- A loose round shape that a child of three stacks on a toy lorry and sorts from square and triangular ones.
- It drops over an upright peg, 6.9 mm in diameter, standing 41.5 mm above the deck. Three go on each peg, and a short tip must show.
- From the peg's centre: the deck's side edges are 26 mm away and a headboard 28 mm. The next peg is 55.5 mm away, and its blocks reach up to 27.7 mm.
- It must go on either way up and turn freely.
- It gets dropped, chewed and wiped; coatings to EN 71-3.
- Quantity: 15,000 a year.

The disc is 47 mm in diameter. With all the play on the peg used up it reaches 24.2 mm from the peg's centre, so it stays within the deck's edge and well clear of the headboard and the next stack.

It is 12.5 mm thick. Three make 37.5 mm, and 4 mm of the peg shows above them.

The bore is 8.2 mm, 1.3 mm over the peg, so that a small hand can thread it without aiming closely. It goes straight through and both faces are alike, so there is no wrong way up.

Beech stands up to dropping and takes paint well. The disc is routed from planed board, drum-sanded and given a water-based paint in a colour of its own, for sorting. Both rims are rounded to 1.5 mm.

The model, in CadQuery:

```python
"""Round block."""

import cadquery as cq

BLOCK_T = 12.5
BLOCK_BORE_D = 8.2
BLOCK_EDGE_R = 1.5
DISC_D = 47


def block(outline):
    """A stacking block of that outline, alike on both faces."""
    return (
        outline.extrude(BLOCK_T)
        .faces("<Z or >Z")
        .edges()
        .fillet(BLOCK_EDGE_R)
        .faces(">Z")
        .workplane(origin=(0, 0, 0))
        .hole(BLOCK_BORE_D)
    )


outline = cq.Workplane("XY").circle(DISC_D / 2)

result = block(outline)
```
